Where the lead of a hobby servo leaves the case, it must be kept from kinking, and a 20 N tug must end at the case wall and not at the solder joints. The lead is a flat PVC ribbon of three wires, 3.3 x 1.1 mm. The wall is 1.2 mm thick; taking its outer face as datum, there are 4 mm of free room inside it, and the floor lies 2.4 mm below the lead's centre. The opening is 4.7 x 2.5 mm and is split along its middle, so two case pieces close on whatever lies in it. Fuel, damp and 60 C occur. Output is 200,000 servos a year with one lead each.

A loose grommet would slide along the ribbon when it is pulled, so I mould the sleeve straight onto the lead. TPU bonds to PVC and stays flexible.

Because the opening is split, the sleeve can be wider on both sides of the wall and needs no threading through. Inside, a collar 1.2 mm thick stands out 0.7 mm all round. A tug of 20 N on its 12.8 mm² is 1.6 MPa, which the wall and the TPU should bear. Outside, a smaller collar stops the sleeve from being pushed in. Between them the section is 4.9 x 2.7 mm, 0.1 mm more on each side than the opening, so the closed case squeezes it and it does not rattle.

The sleeve runs on 6.5 mm outside the wall, which spreads the bend over that length. Two narrow ribs near its root and a small flange at its end finish the outside.

CAD program (CadQuery, mm):

```python
"""Lead sleeve. Moulded onto the lead. Along x, from the outer face of the case wall."""

import cadquery as cq

WALL = 1.2
PLAY = 0.1
WIRE_D, SLEEVE_W, SLEEVE_H, SLEEVE_CORNER, SLEEVE_L = 1.1, 4.9, 2.7, 0.6, 6.5
SLEEVE_RIBS, SLEEVE_RIB_W, SLEEVE_BODY, SLEEVE_FLANGE, SLEEVE_RISE = (2, 2.8), 0.4, 3.5, 0.6, 0.2
SLEEVE_COLLAR, SLEEVE_ANCHOR = (0.8, 0.5), (1.2, 0.7)  # thickness and rise, outside the wall and inside, where a pull on the lead ends


def sleeve_outline(x, grow=0):
    section = cq.Sketch().rect(SLEEVE_W + 2 * grow, SLEEVE_H + 2 * grow).vertices().fillet(SLEEVE_CORNER + grow).reset()
    return cq.Workplane("YZ", origin=(x, 0, 0)).placeSketch(section)


def wire_way(x):
    way = cq.Sketch().rect(3 * WIRE_D, WIRE_D).vertices().fillet(WIRE_D / 2 - PLAY).reset()
    return cq.Workplane("YZ", origin=(x, 0, 0)).placeSketch(way)


sleeve = sleeve_outline(-WALL - PLAY).extrude(WALL + PLAY + SLEEVE_L)
for x, (thickness, rise) in ((-WALL - PLAY - SLEEVE_ANCHOR[0], SLEEVE_ANCHOR), (PLAY, SLEEVE_COLLAR)):  # on both sides of the wall
    sleeve = sleeve.union(sleeve_outline(x, rise).extrude(thickness))
for x in SLEEVE_RIBS:
    sleeve = sleeve.union(sleeve_outline(x - SLEEVE_RIB_W / 2, SLEEVE_RISE).extrude(SLEEVE_RIB_W))
sleeve = (
    sleeve
    .union(sleeve_outline(SLEEVE_BODY, SLEEVE_RISE / 2).extrude(SLEEVE_L - SLEEVE_BODY))
    .union(sleeve_outline(SLEEVE_L - SLEEVE_FLANGE, 2 * SLEEVE_RISE).extrude(SLEEVE_FLANGE))
    .cut(wire_way(0).extrude(2 * SLEEVE_L, both=True))
)

result = sleeve
```
